Close the back of a small wiring box beside a hot-melt gun. The box is stainless, 95 mm wide and 141 mm high inside, and open at the rear. Its underside is only 17 mm above the machine's table, so no tool gets in there.

From the middle of the lid, seen from inside the box, x to the right and y up:
- The box's roof has two 3.4 mm holes at x = −30 and 10, 10 mm in from the rear edge.
- The lid carries a ceramic terminal block inside, with two M3 screws at (−20, ±15).
- Two leads leave through grommets for 14 mm holes, at (24, 36) and (24, −24).

230 V inside, so it may open only with a tool. It comes off for wiring. 120 a year.

Both fixing holes are in the roof, so the lid needs a flange there with threads in it. A matching flange below rests on the box's floor and stops the lid tipping. No screw is needed where no driver fits.

It is a channel folded from 1.5 mm 304 sheet, 141 mm high over two 16 mm flanges. It slides in until its face is flush with the box's rear edge. At 92 mm it leaves 1.5 mm on each side. The height has no play in it, so the fold must be set to the box.

Sheet this thin holds too little thread, so the upper flange has two 4.25 mm holes for M3 clinch nuts, 10 mm from the outer face. Their tolerance is +0.08 and −0, since the nuts' shank may measure 4.22 mm, 0.02 mm too much for a hole of 4.2 mm. So the holes are cut small and drilled to 4.25 mm. The nuts must be the hardened stainless kind made for 304 sheet; ordinary ones are too soft to clinch in it. The flat face carries the two 14 mm grommet holes and two 3.4 mm holes for the terminal block. The wiring thus comes out with the lid.

The part in FreeCAD (millimetres):

```python
"""Junction lid."""

import FreeCAD as App
import Part
from FreeCAD import Vector

UP = (0, 0, 1)
SIDES = (-1, 1)
CLEAR = {3: 3.4, 4: 4.5, 5: 5.5, 6: 6.6, 8: 9, 10: 11, 12: 13.5, 16: 17.5}
CLINCH_HOLE = 4.25  # M3 clinch nuts; +0.08, -0


def level(spots, z):
    return [(x, y, z) for x, y in spots]


SKIN = 1.5
SMALL_WAY = 14
BOX = (98, 144, 80)
TERMINAL_X = -20
TERMINAL_PITCH = 30


def holes(shape, d, spots, way, depth):
    return shape.cut([Part.makeCylinder(d / 2, depth, Vector(*at), Vector(*way)) for at in spots])


def block(length, w, start, end, radius):
    """A box from z = start to end, centred in x and y, with its lower edges along x rounded."""
    box = Part.makeBox(length, w, end - start, Vector(-length / 2, -w / 2, start))
    edges = [e for e in box.Edges if abs(e.CenterOfMass.x) < 1e-6 and abs(e.CenterOfMass.z - start) < 1e-6]
    return box.makeFillet(radius, edges)


def channel(length, w, depth, t):
    """A sheet channel along x, open at the top, bent at an inner radius of t."""
    return block(length, w, 0, depth, 2 * t).cut(block(length + 2, w - 2 * t, t, depth + 5, t))


LID_FLANGE, LID_SCREW_IN = 16, 10  # the flanges' depth and the place of their holes, both from the outer face


def back_lid(box, screw_x, sides=SIDES):
    """Slides into a box from the back; its outer face is at z = 0."""
    lid = channel(box[0] - 4 * SKIN, box[1] - 2 * SKIN, LID_FLANGE, SKIN)
    for s in sides:
        lid = holes(lid, CLINCH_HOLE, [(x, 0, LID_SCREW_IN) for x in screw_x], (0, s, 0), box[1] / 2)
    return lid


BOX_SCREW_X, BOX_GLANDS = (-30, 10), [(24, 36), (24, -24)]  # both of the lid's screws are on top


def make_junction_lid():
    lid = back_lid(BOX, BOX_SCREW_X, [1])
    lid = holes(lid, SMALL_WAY, level(BOX_GLANDS, 0), UP, SKIN)
    return holes(lid, CLEAR[3], [(TERMINAL_X, s * TERMINAL_PITCH / 2, 0) for s in SIDES], UP, SKIN)


result = make_junction_lid()
Part.show(result)
```
